Design the barrel of a jack's hand pump, which stands upright in a 19.2 mm recess, 5 mm deep, in a steel base and is joined to it for good, oil-tight. Heights count from the recess's floor. A 10.96 mm plunger comes down to the floor and rises 15.4 mm; its seal lies 18 to 22.2 mm above its foot, measures 11.7 mm across when free and is pushed in from above. Oil pressure reaches 88 MPa. A hard pull on the lever can push the plunger sideways with 1.5 kN at 78 mm height. The lever's socket sweeps past at 54 mm. In the floor, a 6 mm valve ball lies 4.5 mm off the axis, and the barrel must keep it in its pocket. Needed: 60,000 a year.

A permanent, oil-tight joint means a weld, so the barrel is S355, turned from bar and reamed to 11 mm. It is 19 mm outside and 53 mm long, which leaves 1 mm under the socket.

The weld's heat shrinks the foot. The lowest 16 mm are therefore opened to 11.4 mm, so the plunger can't bind there, and the seal, never below 18 mm, always runs on the true bore. The wall at this relief carries 88 x (19² + 11.4²) / (19² - 11.4²) = 187 MPa. The sideways pull bends the barrel with about the same stress at the top of the recess.

The foot's ring overhangs the ball's pocket and cages the ball. At the top, a 14 mm mouth, 2 mm deep, and a chamfer below it close the seal down gently as it enters.

The part in CadQuery (millimetres):

```python
"""Pump barrel."""

import cadquery as cq

BREAK = 0.5  # chamfer of turned and headed edges
FLOOR_Z = 17
WELD_RELIEF = 0.4
BARREL_RELIEF_L = 16
LEAD_IN = 2
PUMP_BORE = 11
BARREL_D = 19
BARREL_Z = 70
BARREL_MOUTH_D = 14

barrel = (
    cq.Workplane("XY")
    .circle(BARREL_D / 2)
    .extrude(BARREL_Z - FLOOR_Z)
    .faces(">Z")
    .edges()
    .chamfer(BREAK)
)

# bore with its mouth at the top, weld relief at the bottom
barrel = barrel.faces(">Z").workplane().cboreHole(PUMP_BORE, BARREL_MOUTH_D, LEAD_IN)
barrel = (
    barrel.faces("<Z")
    .workplane()
    .circle((PUMP_BORE + WELD_RELIEF) / 2)
    .cutBlind(-BARREL_RELIEF_L)
)

# lead-in from the floor of the mouth into the bore
barrel = (
    barrel.faces("%PLANE")
    .faces(">Z[-2]")
    .edges(cq.selectors.RadiusNthSelector(0))
    .chamfer(BREAK)
)

result = barrel
```
